A robot's cable bundles are gripped in slit rubber blocks, and this part presses each block into its saddle. The block is 24 mm wide and 24 mm high when free, and has a groove across its top, 12 mm wide between lips 1.5 mm high; two posts with M4 threads, 36 mm apart, end 21.4 mm above the saddle, and the squeezed block pushes back with up to about 150 N. It works inside a closed housing at 5 to 40 °C, next to cable jackets that it must not cut, and six places on each of 300 robots make 1,800 a year.

The posts set the squeeze, so the part only has to be a stiff straight bar: (24 − 21.4) / 24 makes 11%. I cut it by laser from 3 mm mild steel, 48 mm long and 12 mm wide, to fill the groove between the block's lips. They keep the block from creeping out along the cables.

With 150 N spread over the block's 24 mm, the bending moment at mid-span is 75 × 18 − 75 × 6 = 900 N mm. The section modulus is 12 × 3² / 6 = 18 mm³, so the stress is 50 MPa. The bar bends by less than 0.03 mm, and the squeeze stays even.

Two 4.5 mm holes take the M4 screws. The corners have a 3 mm radius, and tumbling takes the burr off the edges beside the jackets. Zinc plating keeps rust away.

The model, in CadQuery:

```python
"""Cable clamp."""

import cadquery as cq

CLEARANCE = {3: 3.4, 4: 4.5, 5: 5.5, 6: 6.6, 8: 9, 10: 11, 16: 18.5}
CLAMP_SPAN = 36
CLAMP_BAR = (48, 12, 3)

result = (
    cq.Workplane("XY")
    .box(*CLAMP_BAR, centered=(True, True, False))
    .edges("|Z")
    .fillet(3)
    .faces(">Z")
    .workplane(origin=(0, 0, CLAMP_BAR[2]))
    .pushPoints([(CLAMP_SPAN / 2, 0), (-CLAMP_SPAN / 2, 0)])
    .hole(CLEARANCE[4])
)
```
